Design the outer cover of an electric gripper that hangs from a robot's wrist indoors; 500 are needed a year, and it goes on from below over a 99 x 69 mm frame. From the gripper's axis, with z up from the cover's underside, the frame offers M3 threads facing down at (±32, ±28), z 13.5; two sliders, together 45.6 wide, move within x ±42 at floor level; and a 70 x 30 panel, with keys and lamps in a 56 x 30 film on its face, stands behind the front wall, centred at z 29, sealed by foam round the film's edge. An M8 cable gland sits in the right wall at y 15.5, z 36.5, a snap-in button for a 10 mm hole in the back wall at x -28.8, z 37, and a lid with a flange of 103.4 x 73.4 x 1.2 closes the top flush at z 46, on foam squeezed to 0.7.

A deep thin box with this many openings suits moulding: at 500 a year the tool costs less than milling each cover from a block. ABS takes the knocks of a robot cell and needs no paint.

Walls are 2.4 thick with 0.5 degrees of draft. At the rim the cover is 106 x 76, about 1 mm clear of the frame all round. The tool parts there, and three slides form the window, gland hole and button hole.

The window is 53 x 28, so the wall overlaps the film's edge and presses on its foam. The floor opening of 86 x 46.6 clears the sliders by 1 mm at the ends and 0.5 at the sides. The rim's rebate is 1.9 deep: 1.2 of flange and 0.7 of foam.

Four towers reach up to the frame's threads. Each ends in a 2 mm floor under the screw head, so short M3 x 8 screws do. A 5 mm drain hole lies in one corner.

The part in CadQuery (millimetres):

```python
"""Shell. z = 0 is its underside; the constants SHELL_Z, PANEL_Z, GLAND_Z, RELEASE_Z and FRAME_Z count from the fingertips, 74 below."""

import math
import cadquery as cq

SHELL_W, SHELL_D, SHELL_H, SHELL_R = 106, 76, 46, 5
SHELL_Z, SHELL_EDGE_R = 74, 2.5
WALL, DRAFT = 2.4, 0.5
WINDOW_W, WINDOW_H, WINDOW_R, WINDOW_EDGE_R, PANEL_Z = 53, 28, 2.5, 0.8, 103
OPENING_W, OPENING_D, OPENING_R = 86, 46.6, 2
SHELL_SCREWS = [(x, y) for x in (-32, 32) for y in (-28, 28)]
TOWER_D, TOWER_BORE, TOWER_FLOOR, RIB = 9, 6.4, 2, 1.3
DRAIN_AT, DRAIN_D = (-44, -29), 5
GLAND_Y = 15.5
GLAND_Z = 110.5
GLAND_HOLE = 8.3
RELEASE_Z = 111
RELEASE_HOLE = 10
RIM_LIP, RIM_DEPTH = 1.1, 1.9  # the rebate that takes the lid
MODULE = 0.4
MOTOR_TEETH, PINION_TEETH, WHEEL_TEETH, OUTPUT_TEETH = 20, 18, (54, 60), 80
WAY_2, WAY_1, WAY_BRAKE = 150, 203, 80  # directions between the gripper's gear axes; they lead to the brake, whose x the button hole shares


def polar(radius, angle, start=(0, 0)):
    return (start[0] + radius * math.cos(math.radians(angle)), start[1] + radius * math.sin(math.radians(angle)))


AXIS_2 = polar(MODULE * (OUTPUT_TEETH + PINION_TEETH) / 2, WAY_2)
AXIS_1 = polar(MODULE * (WHEEL_TEETH[1] + PINION_TEETH) / 2, WAY_1, AXIS_2)
BRAKE_AT = polar(MODULE * (WHEEL_TEETH[0] + MOTOR_TEETH) / 2, WAY_BRAKE, AXIS_1)
FRAME_Z = 87.5
CLEAR = {2: 2.4, 2.5: 2.9, 3: 3.4, 4: 4.5, 6: 6.6}


def rounded_rect(width, height, radius):
    return cq.Sketch().rect(width, height).vertices().fillet(radius)


def rim_outline(inset):
    """The outline of the shell's rim, drawn in."""
    return rounded_rect(SHELL_W - 2 * inset, SHELL_D - 2 * inset, SHELL_R - inset)


def screw_cones(bottom_r, top_r, height):
    """A cone at each of the shell's screws, standing on z = 0."""
    cone = cq.Solid.makeCone(bottom_r, top_r, height)
    return cq.Workplane("XY").pushPoints(SHELL_SCREWS).eachpoint(lambda loc: cone.moved(loc))


def shell_room():
    """The room inside the shell with the lid's rebate, less four screw towers and their ribs."""
    tower_h, lean = FRAME_Z - SHELL_Z, math.tan(math.radians(DRAFT))
    top = cq.Workplane("XY", origin=(0, 0, SHELL_H))
    ribs = (
        cq.Workplane("XY")
        .pushPoints([(x, math.copysign(SHELL_D / 2 - 4, y)) for x, y in SHELL_SCREWS])
        .rect(RIB + 0.2, 8)
        .extrude(tower_h - 3, taper=2 * DRAFT)
    )
    room = (
        top.placeSketch(rim_outline(WALL))
        .extrude(WALL - SHELL_H, taper=DRAFT)
        .cut(screw_cones(TOWER_D / 2, TOWER_D / 2 - 2 * lean * tower_h, tower_h))
        .cut(ribs)
        .faces("<Z")
        .edges()
        .fillet(0.6)
    )
    rebate = (
        cq.Workplane("XY", origin=(0, 0, SHELL_H))
        .placeSketch(rim_outline(RIM_LIP))
        .extrude(-RIM_DEPTH, taper=DRAFT)
    )
    return room.union(rebate)


def shell_window():
    return (
        cq.Workplane("XZ", origin=(0, 2 * WALL - SHELL_D / 2, PANEL_Z - SHELL_Z))
        .placeSketch(rounded_rect(WINDOW_W, WINDOW_H, WINDOW_R))
        .extrude(3 * WALL, taper=-2 * DRAFT)
    )


def shell_gland_hole():
    return (
        cq.Workplane("YZ", origin=(SHELL_W / 2 - 2 * WALL, GLAND_Y, GLAND_Z - SHELL_Z))
        .circle(GLAND_HOLE / 2)
        .extrude(3 * WALL)
    )


def shell_release_hole():
    return (
        cq.Workplane("XZ", origin=(BRAKE_AT[0], SHELL_D / 2 - 2 * WALL, RELEASE_Z - SHELL_Z))
        .circle(RELEASE_HOLE / 2)
        .extrude(-3 * WALL)
    )


seat = FRAME_Z - SHELL_Z - TOWER_FLOOR
shell = (
    cq.Workplane("XY", origin=(0, 0, SHELL_H))
    .placeSketch(rim_outline(0))
    .extrude(-SHELL_H, taper=DRAFT)
    .faces("<Z")
    .edges()
    .fillet(SHELL_EDGE_R)
    .cut(shell_window())
)
window_edges = shell.faces("<Y").val().innerWires()[0].Edges()
shell = shell.newObject(window_edges).fillet(WINDOW_EDGE_R)
shell = shell.cut(shell_room()).cut(shell_gland_hole()).cut(shell_release_hole())

opening = (
    cq.Workplane("XY")
    .placeSketch(rounded_rect(OPENING_W, OPENING_D, OPENING_R))
    .extrude(WALL + 1, taper=2 * DRAFT)
)
drain = cq.Workplane("XY").pushPoints([DRAIN_AT]).circle(DRAIN_D / 2).extrude(WALL + 1, taper=2 * DRAFT)
screw_holes = cq.Workplane("XY").pushPoints(SHELL_SCREWS).circle(CLEAR[3] / 2).extrude(seat + TOWER_FLOOR)
shell = (
    shell.cut(opening)
    .cut(drain)
    .cut(screw_cones(TOWER_BORE / 2, TOWER_BORE / 2 - seat * math.tan(math.radians(2 * DRAFT)), seat))
    .cut(screw_holes)
)

result = shell
```
